Two ears on the back of a digging bucket carry the pin of its curling link. They must keep their spacing when the bucket is levered sideways. Tie them together.

The ears are 25 mm plates with their outer faces 320 mm apart. Their back edges are straight, 292 mm long, and lie in one plane. Measure along them from the end nearest the link pin: the pin's axis is level with that end, 68 mm below the plane. Keep everything within 70 mm of the axis free, for the pin's cross bolt and a spanner. The side push at the pin reaches 7 kN. Stone falls on this part. The bucket is not stress relieved after welding. 40 a year.

The back edges already form a plane, so a flat plate laid across them does the job without fitting. It is 16 mm S355, laser cut to 170 × 360 mm with 8 mm corners.

At 360 mm it overhangs each ear by 20 mm, which gives a ledge for a fillet weld outside as well as inside. It runs from 95 to 265 mm along the edges. Its nearest corner is then √(95² + 68²) = 117 mm from the pin's axis, well outside the 70 mm to be kept free.

A 7 kN push acting 68 mm below the plate gives each end about 240 N m. On a section of 170 × 16 mm that is 33 MPa. Being flat and outside, the plate can be welded last, once the ears are set to their spacing.

The part in FreeCAD (millimetres):

```python
"""Ear bridge. Lies across the backs of both ears."""

import FreeCAD as App
import Part
from FreeCAD import Vector

P16 = 15.88
BRIDGE_FROM = 95
BRIDGE_L = 170
BRIDGE_W = 360

bridge = Part.makeBox(BRIDGE_L, BRIDGE_W, P16, Vector(BRIDGE_FROM, -BRIDGE_W / 2, 0))
corners = [e for e in bridge.Edges if e.BoundBox.ZLength > P16 / 2]

result = bridge.makeFillet(8, corners)
Part.show(result)
```
